- Removable front cover for the base of a gas cabinet, where the building's gas lines arrive. It also lets in the cabinet's fresh air.
- Datum: the middle of the opening, on the frame's front face. The opening is 900 mm wide and 347 mm high.
- Posts 50 mm wide stand at its sides, and 40 mm rails with a 2 mm wall run above and below, all flush in front.
- A door begins 216 mm above the datum; the building's floor is 228 mm below it.
- The exhaust in the roof takes 300 m³/h and holds the cabinet 30 Pa below the room. Most of this air should enter here, low down; seams and pipe holes admit the rest.
- Fingers must stay out, and the cover may come off only with a tool.
- Visible outside panel, at room temperature.
- 12 needed a year.

This is a plain outside panel with an air inlet, so I make it of 1.5 mm steel DC01, cut by laser, folded and powder-coated. Neither cut nor fold needs a tool of its own, which suits 12 a year.

The face is 407 mm high and laps each rail by 30 mm. Four M4 screws go into the middle of the rails. The upright edges are folded 20 mm deep and enter between the posts with 2 mm of play a side. They centre the cover while it is screwed on, and stiffen its free sides.

Air enters by 16 slots of 150 × 6 mm in the lower half, so it sweeps the cabinet from the bottom up. Together they open 0.0144 m². At 30 Pa they pass about 0.6 × 0.0144 m² × 7.1 m/s = 0.061 m³/s, or 220 m³/h, which is most of the exhaust. A finger does not pass a 6 mm slot.

The model, in CadQuery:

```python
"""Gas base cover. z = 0 is its outer face, 1.5 mm in front of the brief's datum; z points out of the cabinet, y up."""

import cadquery as cq

FLOOR_GAP, DECK = 15, 442
POST = 50
RAIL = 40
SKIN = 1.5
FLANGE = 20
PANEL_GAP = 2
COVER_LAP = 30
BASE_H = DECK - FLOOR_GAP - 2 * RAIL  # opening between rails
CLEARANCE = {3: 3.4, 4: 4.5, 5: 5.5, 6: 6.6, 8: 9, 10: 11}

GAS_L = 1000
GAS_BAY = GAS_L - 2 * POST


def bent_block(w, length, height, top, radius):
    """A block below the height top, its two upper edges along y rounded."""
    return (
        cq.Workplane("XY", origin=(0, 0, top - height))
        .box(w, length, height, centered=(True, True, False))
        .edges("|Y and >Z")
        .fillet(radius)
    )


def side_flanges(w, t, depth, length):
    """A folded channel, open below; the inside radius is t."""
    outside = bent_block(w, length, depth, 0, 2 * t)
    inside = bent_block(w - 2 * t, length, depth - t, -t, t)
    return outside.cut(inside)


def cover(opening_w, opening_h):
    """A panel that laps the rails above and below an opening, its upright edges folded in between the posts."""
    w = opening_w - 2 * PANEL_GAP
    return (
        cq.Workplane("XY", origin=(0, 0, -SKIN))
        .box(w - 6 * SKIN, opening_h + 2 * COVER_LAP, SKIN, centered=(True, True, False))
        .union(side_flanges(w, SKIN, FLANGE, opening_h - 10))
    )


result = (
    cover(GAS_BAY, BASE_H)
    .faces(">Z")
    .workplane(origin=(0, 0, 0))
    .rarray(760, BASE_H + RAIL, 2, 2)
    .hole(CLEARANCE[4])
    .faces(">Z")
    .workplane(origin=(0, -110, 0))
    .rarray(180, 18, 4, 4)
    .rect(150, 6)
    .cutThruAll()
)
```
